- Lifts a camera drone; turns anticlockwise seen from above.
- Thrust: 21 N for no more than 0.4 N m, at about 6,400 rpm. Unloaded, on a fresh pack of 25.2 V, the motor can reach 8,060 rpm.
- Seat: a flat face 22 mm across, with a 3.9 mm shaft standing 8 mm out of it and two M3 threads 12 mm apart, one each side of the shaft.
- On top lies a 3 mm cap plate, 26 x 12 mm; M3 x 16 screws clamp cap and propeller to the seat and need at least 5 mm of thread.
- Neighbouring rotors stand 405 mm away with equal discs; keep 20 mm between tips.
- Dry weather, grass and dust. 360 a year plus spares.

The neighbours allow 385 mm; the propeller is 381 mm across. Two blades with about 140 mm of pitch are meant to give 21 N within the torque, to be confirmed on a thrust stand.

A twisted blade that must repeat 360 times a year suits moulding, in glass-filled nylon for stiffness. The dies part along the blade's mean surface, and no edge is drawn thinner than 0.9 mm.

The root is 20 mm wide and 5.2 mm thick. One blade's 10.5 N, 115 mm out, gives 13 MPa there if the section is taken as a rectangle. The real profile has only half a rectangle's section modulus, which makes it about 28 MPa, and the spin adds about 7 MPa at 6,400 rpm and 11 MPa at 8,060 rpm, so it needs an overspeed test. Chord grows to 40 mm at 62 mm radius, then tapers.

The hub is 6 mm thick, which leaves the screws 7 mm of thread. Nylon creeps under clamping, so two 4.6 mm holes take bonded steel bushes that carry the screw load. The 4 mm pilot hole is drilled where the sprue was.

The part in CadQuery (millimetres):

```python
"""Anticlockwise propeller."""

import cadquery as cq

SHAFT_D = 4
PROP_SEAT = 22
PROP_HUB, PROP_T, PROP_PITCH, BLADE_EDGE, CAMBER = 28, 6, 12, 0.9, 0.03  # seat: 4 mm pilot, two M3 12 apart
BUSH_SEAT = 4.6
BLADE = [(6, 10.5, -10.5, 3, 3, 5.2), (18, 10, -10, 4.2, 2.2, 5.2), (30, 12, -13, 7.2, 0.4, 4.5), (45, 17, -19, 11.2, -1.6, 3.6), (62, 18, -22, 12.5, -1.7, 3),
         (85, 16, -21, 10.9, 1, 2.6), (115, 13.5, -18, 9.9, 3.7, 2.2), (145, 11, -14, 9.6, 5.8, 1.8), (168, 8.5, -11, 9.6, 7.1, 1.5),
         (180, 6, -9, 9.7, 7.8, 1.4), (187, 3, -7, 9.5, 8.3, 1.2), (190.5, -0.5, -4, 9.2, 8.8, 1.1)]


def blade_line(row, side, hand):
    """Points from the trailing to the leading edge: the back (side 1), the mean line (0) or the face (-1)."""
    r, lead, trail, lead_z, trail_z, thick = row
    arch = CAMBER * (lead - trail) * min((r - BLADE[0][0]) / 30, 1)
    return [cq.Vector(r, hand * (trail + (lead - trail) * s), trail_z + (lead_z - trail_z) * s + 4 * arch * s * (1 - s) + side * (BLADE_EDGE + (thick - BLADE_EDGE) * full) / 2)
            for s, full in ((0, 0), (0.2, 0.4), (0.4, 0.75), (0.6, 0.98), (0.8, 0.92), (1, 0))]


def blade_section(row, hand):
    back, face = blade_line(row, 1, hand), blade_line(row, -1, hand)[::-1]
    curves = [cq.Edge.makeSpline(points, parameters=list(range(len(points)))) for points in (back, face)]
    return cq.Wire.assembleEdges([curves[0], cq.Edge.makeLine(back[-1], face[0]), curves[1], cq.Edge.makeLine(face[-1], back[0])])


hand = 1

r, seat, mid = PROP_HUB / 2, PROP_SEAT / 2 - 1, PROP_T / 2
blade = cq.Workplane(obj=cq.Solid.makeLoft([blade_section(row, hand) for row in BLADE]))
hub = (
    cq.Workplane("XZ")
    .polyline([(0, 0), (seat, 0), (r - 0.1, mid - 1), (r, mid), (r - 0.1, mid + 1), (seat, PROP_T), (0, PROP_T)])
    .close()
    .revolve(360, (0, 0, 0), (0, 1, 0))
)
holes = (
    cq.Workplane("XY")
    .circle(SHAFT_D / 2)
    .pushPoints([(0, side * PROP_PITCH / 2) for side in (1, -1)])
    .circle(BUSH_SEAT / 2)
    .extrude(PROP_T)
)

result = hub.union(blade).union(blade.rotate((0, 0, 0), (0, 0, 1), 180)).cut(holes)
```
